Our airer's winch line ends in a cluster of swaged metal fittings that could snag laundry or scratch a hand. They need a soft cover, one per airer, 20,000 a year.

Measure upwards from the underside of the line's stop button, which lands on a steel bar when the rack is fully up. The button is 6.5 mm across and 8 mm long. A 5 mm ferrule follows, up to 20 mm; above it the rope splits into two legs that spread to 7.5 mm overall. The wire of a ring starts at 30.2 mm.

On each trip the cover enters a 15 mm wide slot in the winch housing, whose mouth is 9 mm above the datum. The line may arrive a few millimetres off centre. The cover is threaded on from the line's far end, over a 5 mm end stop, and must then stay put without glue. The button, not the cover, has to take the stop load.

The cover has to stretch over the button and grip it, so it is moulded in TPU with a 6.1 mm bore: free over the 5 mm end stop, 0.4 mm tight on the 6.5 mm button.

It is 30 mm long, which leaves 0.2 mm under the ring. Its lower end is flush with the button, so the metal lands on the bar and carries the load.

The foot is a cone, 7.5 mm across at the bottom and 11.5 mm at 9 mm height. Entering a 15 mm slot, that narrow end finds its way in from up to 3.7 mm off centre, and the full diameter then has 1.75 mm each side.

Above the button the bore widens steadily to 7.9 mm, which clears the rope's spread legs. The outside narrows slightly towards the top and ends in a 1 mm round. Since 9 mm is the widest point, the mould parts there.

The part in FreeCAD (millimetres):

```python
"""Stop sleeve."""

import FreeCAD as App
import Part
from FreeCAD import Vector
from math import radians, tan

PLAY = 0.2  # round the rope's legs, added to the bore's radius
SQUEEZE = 0.4
DRAFT = 1
EDGE = 0.5
SLEEVE_D, SLEEVE_L = 11.5, 21
RING_WIRE = 3.5
LINE_D = 2
BUTTON_D = 6.5
HOUSING_H = 98
HOUSING_Y = 24
PAD_H = 6
STOP_Y = 70
PAD_TOP = HOUSING_Y + HOUSING_H / 2 + PAD_H
SLEEVE_IN = PAD_TOP - STOP_Y


def lean(depth, angle=DRAFT):
    """How far a drafted wall leans over its depth."""
    return depth * tan(radians(angle))


outside, bore, top = SLEEVE_D / 2, (BUTTON_D - SQUEEZE) / 2, SLEEVE_IN + SLEEVE_L
# Stretched over the line's button; its tapered foot finds the housing's slot
profile = Part.makePolygon([
    Vector(bore, 0, 0),
    Vector(BUTTON_D / 2 + EDGE, 0, 0),
    Vector(outside, 0, SLEEVE_IN),
    Vector(outside - lean(SLEEVE_L), 0, top),
    Vector(RING_WIRE / 2 + LINE_D + PLAY, 0, top),
    Vector(bore, 0, SLEEVE_IN),
    Vector(bore, 0, 0),
])
sleeve = Part.Face(profile).revolve(Vector(0, 0, 0), Vector(0, 0, 1), 360)
top_face = max(sleeve.Faces, key=lambda face: face.CenterOfMass.z)
rim = max(top_face.Edges, key=lambda edge: edge.Length)
sleeve = sleeve.makeFillet(1, [rim])

result = sleeve
Part.show(result)
```
